Please design the gear that drives a sheet loader along its track. It runs in a hardened rack: module 2, 20 degree pressure angle, straight teeth.

Its shaft is a gearbox output, 20 mm in diameter with a 6 mm key. Measured from the gearbox's face, a mounting plate takes up the first 6.35 mm, a 25 mm shoulder on the shaft ends at 7 mm, the shaft ends at 37 mm, and the rack covers 15.5 to 39.5 mm. The distance from shaft to rack can be set on assembly, and there is room for a gear of 75 mm diameter.

The shaft gives 44.9 N m continuously and three times that at peak, at up to 150 rpm. We need at least 1,300 N of push and 417 mm/s. Starts and stops are frequent, among routing dust. One goes into each of 20 machines a year.

Speed and push bracket the size. To reach 417 mm/s at 150 rpm the pitch radius must be at least 26.5 mm; for 1,300 N from 44.9 N m it may be 34.5 mm at most. Thirty teeth of module 2 give 30 mm: 1,497 N and 471 mm/s.

The teeth are 20 mm wide and end level with the shaft, so they lie wholly within the rack's face. At the peak of 4.5 kN the tooth roots see about 310 MPa. C45 with induction-hardened teeth takes that, and it wears well against a hardened rack.

A 40 mm hub, 10 mm long, faces the gearbox, rests on the shaft's shoulder and clears the mounting plate by 0.65 mm. An M5 set screw in it presses on the key and holds the gear endways, through 7 mm of hub wall. The blank is turned, hobbed and broached, and the bore is ground after hardening. The teeth are thinned for 0.2 mm of backlash.

The part in CadQuery (millimetres):

```python
"""Pinion. z runs from the shaft's end toward the gearbox, whose face lies at z = 37."""

from math import acos, cos, pi, radians, sin, tan
import cadquery as cq

KEYS = {14: (5, 9.3), 20: (6, 12.8)}  # DIN 6885, by shaft: width, and the floor of the hub's keyway from the axis
LEAD_IN = 0.5


def row(count, pitch, middle=0):
    return [middle + (i - (count - 1) / 2) * pitch for i in range(count)]


MODULE = 2
PINION_TEETH = 30
BACKLASH = 0.2
PINION_R, PINION_FACE, PINION_HUB, PINION_HUB_D = MODULE * PINION_TEETH / 2, 20, 10, 40
PINION_BORE = 20
KEY_W, KEY_TOP = KEYS[PINION_BORE]


def tooth_angle(radius):
    """Half the angle of a pinion tooth at that radius."""
    base = PINION_R * cos(radians(20))
    involute = lambda a: tan(a) - a
    return (pi * MODULE / 2 - BACKLASH) / 2 / PINION_R + involute(radians(20)) - involute(acos(min(base / radius, 1)))


tip, root = PINION_R + MODULE, PINION_R - 1.25 * MODULE
radii = row(6, (tip - root - 1) / 5, (tip + root + 1) / 2)
polar = lambda r, a: (r * cos(a), r * sin(a))

teeth = cq.Workplane("XY").moveTo(*polar(radii[0], -tooth_angle(radii[0])))
for k in range(PINION_TEETH):
    a, step = 2 * pi * k / PINION_TEETH, 2 * pi / PINION_TEETH
    rising = [polar(r, a - tooth_angle(r)) for r in radii]
    falling = [polar(r, a + tooth_angle(r)) for r in reversed(radii)]
    teeth = (
        teeth.spline(rising[1:], includeCurrent=True)
        .threePointArc(polar(tip, a), falling[0])
        .spline(falling[1:], includeCurrent=True)
        .threePointArc(polar(root, a + step / 2), polar(radii[0], a + step - tooth_angle(radii[0])))
    )

top = PINION_FACE + PINION_HUB
pinion = (
    teeth.close()
    .extrude(PINION_FACE)
    .union(cq.Workplane("XY", origin=(0, 0, PINION_FACE)).circle(PINION_HUB_D / 2).extrude(PINION_HUB))
    .cut(cq.Workplane("XY").circle(PINION_BORE / 2).extrude(top))
    .faces(">Z")
    .edges()
    .chamfer(LEAD_IN)
)
keyway = cq.Workplane("XY").box(KEY_TOP, KEY_W, top, centered=(False, True, False))
set_screw = cq.Workplane("YZ", origin=(0, 0, PINION_FACE + PINION_HUB / 2)).circle(5 / 2).extrude(PINION_HUB_D)

result = pinion.cut(keyway).cut(set_screw)
```
